Design the gear that drives a 950 kg robot carriage along a fixed rack.
- Rack: helical, module 3, 20° flanks, 10 mm pitch along the travel, 29 mm wide, cut for a right-handed wheel, hardened, oiled by a felt wheel.
- Shaft: 32 mm with a 10 x 8 mm key 25 mm long. A spacer of 42 mm diameter forms the shoulder, and the shaft ends 30 mm beyond it. A washer and a central screw clamp the gear from the end.
- The shaft turns at 300 rpm and gives 157 N m at peak. The carriage needs 1 m/s and at least 4.8 kN.
- The distance from shaft to rack can be adjusted at assembly.
- Frequent reversals, two shifts, grinding dust in the air.
- 40 a year.

At 300 rpm, 1 m/s means 200 mm of rack per turn, so the gear has 20 teeth. Its pitch radius is 31.8 mm, and 157 N m then gives 4.9 kN.

Reversing loads in dust call for hard teeth on a tough core: 16MnCr5, turned, broached, hobbed and case hardened, with the bore ground afterwards. The flanks stay as hobbed. The teeth may come out up to 0.12 mm thin, because the shaft distance is adjustable and takes up the difference.

The gear is 31 mm wide. That covers the 29 mm rack with 1 mm over at each side, and it stands 1 mm past the shaft's end, so the washer clamps the gear and not the shaft. Between keyway corner and tooth root about 8 mm of steel remain.

The part in CadQuery (millimetres):

```python
"""Pinion. Its teeth are drawn at their thin limit."""

import math
import cadquery as cq


def gear_outline(module, teeth, helix, backlash):
    """Involute teeth, 20 degrees, with a tooth on +x."""
    slant = math.cos(math.radians(helix))
    pitch_r, pressure = module * teeth / slant / 2, math.atan(math.tan(math.radians(20)) / slant)
    base, root, tip = pitch_r * math.cos(pressure), pitch_r - 1.25 * module, pitch_r + module
    involute = lambda a: math.tan(a) - a
    half = lambda r: math.pi / 2 / teeth - backlash / 2 / pitch_r + involute(pressure) - involute(math.acos(min(base / r, 1)))
    at = lambda r, a: (r * math.cos(a), r * math.sin(a))
    step = 2 * math.pi / teeth
    radii = [base + (tip - base) * share for share in (0, 0.1, 0.3, 0.6, 1)]
    blend = 0.65 * (base - root) / root  # the angle that the root's fillet takes
    foot_r, foot_a = root + 0.34 * (base - root), half(base) + 0.33 * blend
    root_a = half(base) + blend

    outline = cq.Workplane("XY").moveTo(*at(root, -root_a))
    for middle in (k * step for k in range(teeth)):
        outline = (
            outline
            .threePointArc(at(foot_r, middle - foot_a), at(base, middle - half(base)))
            .spline([at(r, middle - half(r)) for r in radii[1:]], includeCurrent=True)
            .threePointArc(at(tip, middle), at(tip, middle + half(tip)))
            .spline([at(r, middle + half(r)) for r in radii[-2::-1]], includeCurrent=True)
            .threePointArc(at(foot_r, middle + foot_a), at(root, middle + root_a))
            .threePointArc(at(root, middle + step / 2), at(root, middle + step - root_a))
        )
    return outline.close()


MODULE = 3
RACK_PITCH = 10
HELIX = math.degrees(math.acos(math.pi * MODULE / RACK_PITCH))
PINION_TEETH, PINION_W, PINION_BORE, PINION_KEY = 20, 31, 32, 10
PINION_KEYWAY = PINION_BORE / 2 + 3.3  # DIN 6885 10 x 8


def helical(teeth, width, backlash):
    """A right-handed wheel for the rack, with a tooth on +x at half its width."""
    twist = math.degrees(width * math.tan(math.radians(HELIX)) / (teeth * RACK_PITCH / math.pi / 2))
    return (
        gear_outline(MODULE, teeth, HELIX, backlash)
        .twistExtrude(width, twist)
        .rotate((0, 0, 0), (0, 0, 1), -twist / 2)
    )


PINION_THINNING = (0, 0.12)  # the limits of its teeth below full thickness

bore = cq.Workplane("XY").circle((PINION_BORE + 0.02) / 2).extrude(PINION_W)
keyway = cq.Workplane("XY").box(PINION_KEYWAY, PINION_KEY, PINION_W, centered=(False, True, False))

result = helical(PINION_TEETH, PINION_W, max(PINION_THINNING)).cut(bore).cut(keyway)
```
